At the foot of a wafer robot's lift, this part holds the lower end of the ball screw and the motor that drives it by a belt underneath. From the screw's axis and the part's top face, a bought screw support with four M4 screws on a 42 mm circle stands at the origin, its lock nut, 16 mm across flats, reaching 5 mm down and a pulley starting 6.5 mm down; the motor's axis is at x 60 mm, with a 30 mm spigot, two M4 screws at y ±23 mm and 3 mm of belt take-up along x, and the column that carries it all ends on the top face at x ±45, y 61 to 80 mm. The screw thrusts down with up to 1,280 N, a power supply limits the room to y -36 mm when the robot overruns, and 40 are required each year.

The part is a bracket that reaches forward from the column, and the pulley leaves it less than 6.5 mm of thickness. That calls for steel: 6 mm S235, laser-cut, tapped and powder coated.

It is screwed up against the column with two M6 screws at y 72 mm, where bending is worst. Counting only the metal under the 90 mm column, less the two holes, the peak thrust gives 1,280 × 72/(77 × 6²/6) = 200 MPa, against a yield of 235 MPa. A 5 mm plate would see 287 MPa and bend.

A 22 mm hole lets the lock nut turn, and four M4 threads round it take the support. The motor's spigot and screws have slots 3 mm longer than they are wide, so the motor can be drawn back to tension the belt.

The outline is 135 x 112 mm. Its front edge at y -32 mm leaves 6.75 mm beside the motor's screw slot and 4 mm to the power supply.

The model, in CadQuery:

```python
"""Lift plate. The ball screw's axis stands at x 0, y -30, and the top face lies on z 705."""

import cadquery as cq

COLUMN_Z, COLUMN_Y, LIFT_SCREW_Y = 705, 34, -30
CLEARANCE = {4: 4.5, 6: 6.6}
SERVO_CIRCLE, SERVO_SCREW, SERVO_SPIGOT = 46, 4, 30
SUPPORT_JOURNAL, SUPPORT_CIRCLE, SUPPORT_SCREW = 10, 42, 4
DRIVE_CENTRES = 60
DRIVE_PLATE = 6
TAKE_UP = 3

X0, X1 = -45, 90
Y0, Y1 = -62, COLUMN_Y + 16

plate = (
    cq.Workplane("XY", origin=((X0 + X1) / 2, (Y0 + Y1) / 2, COLUMN_Z - DRIVE_PLATE))
    .rect(X1 - X0, Y1 - Y0)
    .extrude(DRIVE_PLATE)
    .edges("|Z")
    .fillet(5)
)

# Threads for a screw support
plate = (
    plate.faces(">Z")
    .workplane(origin=(0, LIFT_SCREW_Y, COLUMN_Z))
    .pushPoints([(0, 0)])
    .hole(SUPPORT_JOURNAL + 12)
    .polarArray(SUPPORT_CIRCLE / 2, 45, 360, 4)
    .hole(SUPPORT_SCREW)
)

# Slots in which a motor is drawn back to tension its belt
spigot_d = SERVO_SPIGOT + 0.5
screw_d = CLEARANCE[SERVO_SCREW]
plate = (
    plate.faces(">Z")
    .workplane(origin=(DRIVE_CENTRES, LIFT_SCREW_Y, COLUMN_Z))
    .pushPoints([(0, 0)])
    .slot2D(TAKE_UP + spigot_d, spigot_d)
    .cutBlind(-DRIVE_PLATE)
    .pushPoints([(0, -SERVO_CIRCLE / 2), (0, SERVO_CIRCLE / 2)])
    .slot2D(TAKE_UP + screw_d, screw_d)
    .cutBlind(-DRIVE_PLATE)
)

# Clearance holes for the column foot screws
plate = (
    plate.faces(">Z")
    .workplane(origin=(0, COLUMN_Y + 8, COLUMN_Z))
    .pushPoints([(-32, 0), (32, 0)])
    .hole(CLEARANCE[6])
)

result = plate
```
